A relay's armature rocks on the top outer edge of its yoke without a pin, and a spring must hold it there and open it when the current stops. Measured from that edge and the yoke's outer face, a 1.2 mm stud, which swells to 1.3 mm when it is riveted over the spring's foot, stands 12.5 mm below the edge, and the armature has a window 3 mm wide whose sill lies 1.3 mm down and ends 2.1 mm out. The sill needs 0.2 N, down and toward the yoke, at rest and about 0.5 N after the armature has turned 5°, which lifts it by 0.19 mm. The base leaves a groove 3 mm wide and 0.57 mm deep down to 15 mm, the armature's arm hangs as close as 0.67 mm to the yoke, and nothing may reach further out than 2.7 mm. It works 10 million times between -40 and +70 °C, in 2,000,000 relays a year.

So small a force over so short a lift asks for a long, thin leaf. It is stamped from 0.2 mm phosphor bronze, 2.6 mm wide, and runs up the yoke's outer face from the stud to the window.

Its foot is embossed 0.22 mm toward the yoke. That keeps the rest of the leaf clear of the iron, free to bend along its length, and still leaves 0.25 mm to the armature's arm at rest.

At the top the strip turns through 145° on a 0.6 mm inside radius. The 1.1 mm tongue slopes down and outward over the sill and reaches 0.2 mm past its edge, so it stays hooked. The load's line passes 2.27 mm from the rocking edge: 0.2 x 2.27 = 0.45 N mm opens the armature at rest. Unloaded, the hook would reach 0.1 mm into the sill, and it is formed 2° further, which gives the preload.

The part in FreeCAD (millimetres):

```python
"""Hinge spring.

It is drawn lying down: y runs up the yoke, z away from it. The origin is on the leaf's
yoke side where the bend starts, 0.97 mm below the rocking edge and 0.22 mm off the yoke.
HINGE_X and HINGE_Z place the rocking edge in the relay; the other heights there count from the same zero.
"""

import FreeCAD as App
import Part
from FreeCAD import Vector
from math import cos, radians, sin, tan

IRON = 1.2
BEND_R = 1
HINGE_X = -1.8
HINGE_Z = 21.5
STROKE = 5
SILL_Z = 20.2
TUCK = 2
SPRING_W, SPRING_T, SPRING_R, SPRING_ANGLE, TONGUE_L = 2.6, 0.2, 0.6, 145, 1.1
SPRING_FOOT = 6.8
PRELOAD = 0.1
PAD_W, PAD_L, PAD_H = 1.8, 3, 0.22  # its embossed foot
STUD_D = 1.3
STUD_Z = 9
CORNER_R = 0.3


def arm_x(z):
    """The outer face of the armature's hanging arm, at rest."""
    return KNEE_X + BEND_R + IRON - (KNEE_Z - z) * tan(radians(TUCK))


KNEE_X, KNEE_Z = HINGE_X - BEND_R * sin(radians(STROKE)), HINGE_Z - BEND_R * cos(radians(STROKE))  # the centre of the armature's bend
SPRING_X = HINGE_X + PAD_H
HOOK_REACH = arm_x(SILL_Z) - SPRING_X - SPRING_T - SPRING_R
HOOK_Z = SILL_Z - (HOOK_REACH * cos(radians(SPRING_ANGLE)) + SPRING_R + PRELOAD) / sin(radians(SPRING_ANGLE))


def leg_place(y, z, angle):
    """A point (y, z) of a leg that is folded up at y = 0."""
    a, centre = radians(angle), SPRING_R + SPRING_T
    return Vector(0, y * cos(a) - (z - centre) * sin(a), centre + y * sin(a) + (z - centre) * cos(a))


def folded():
    """A strip with one bend."""
    foot = SPRING_FOOT - HOOK_Z
    outer_bend = Part.Arc(
        Vector(0, 0, 0),
        leg_place(0, 0, SPRING_ANGLE / 2),
        leg_place(0, 0, SPRING_ANGLE),
    ).toShape()
    tongue = Part.makePolygon([
        leg_place(0, 0, SPRING_ANGLE),
        leg_place(TONGUE_L, 0, SPRING_ANGLE),
        leg_place(TONGUE_L, SPRING_T, SPRING_ANGLE),
        leg_place(0, SPRING_T, SPRING_ANGLE),
    ])
    inner_bend = Part.Arc(
        leg_place(0, SPRING_T, SPRING_ANGLE),
        leg_place(0, SPRING_T, SPRING_ANGLE / 2),
        Vector(0, 0, SPRING_T),
    ).toShape()
    leaf = Part.makePolygon([
        Vector(0, 0, SPRING_T),
        Vector(0, foot, SPRING_T),
        Vector(0, foot, 0),
        Vector(0, 0, 0),
    ])
    profile = Part.Face(Part.Wire([outer_bend, tongue, inner_bend, leaf]))
    strip = profile.translated(Vector(-SPRING_W / 2, 0, 0)).extrude(Vector(SPRING_W, 0, 0))
    # the corners at both ends are the only edges as short as the strip is thick
    corners = [e for e in strip.Edges if abs(e.Length - SPRING_T) < 1e-4]
    return strip.makeFillet(CORNER_R, corners)


def pad_outline(width, length, z):
    """A rectangle around the stud's axis."""
    x, y, mid = width / 2, length / 2, STUD_Z - HOOK_Z
    return Part.makePolygon([
        Vector(-x, mid - y, z),
        Vector(x, mid - y, z),
        Vector(x, mid + y, z),
        Vector(-x, mid + y, z),
        Vector(-x, mid - y, z),
    ])


def pad(z):
    """A block with 45 degree sides that narrows downward from z."""
    bottom = pad_outline(PAD_W, PAD_L, z - PAD_H)
    top = pad_outline(PAD_W + 2 * PAD_H, PAD_L + 2 * PAD_H, z)
    return Part.makeLoft([bottom, top], True, True)


stud_hole = Part.makeCylinder(STUD_D / 2, SPRING_T, Vector(0, STUD_Z - HOOK_Z, -PAD_H))

# holds the armature on the yoke's edge, and opens it
spring = (
    folded()
    .fuse(pad(0))  # the pad keeps the leaf clear of the yoke
    .cut(pad(SPRING_T))
    .cut(stud_hole)
)

result = spring
Part.show(result)
```
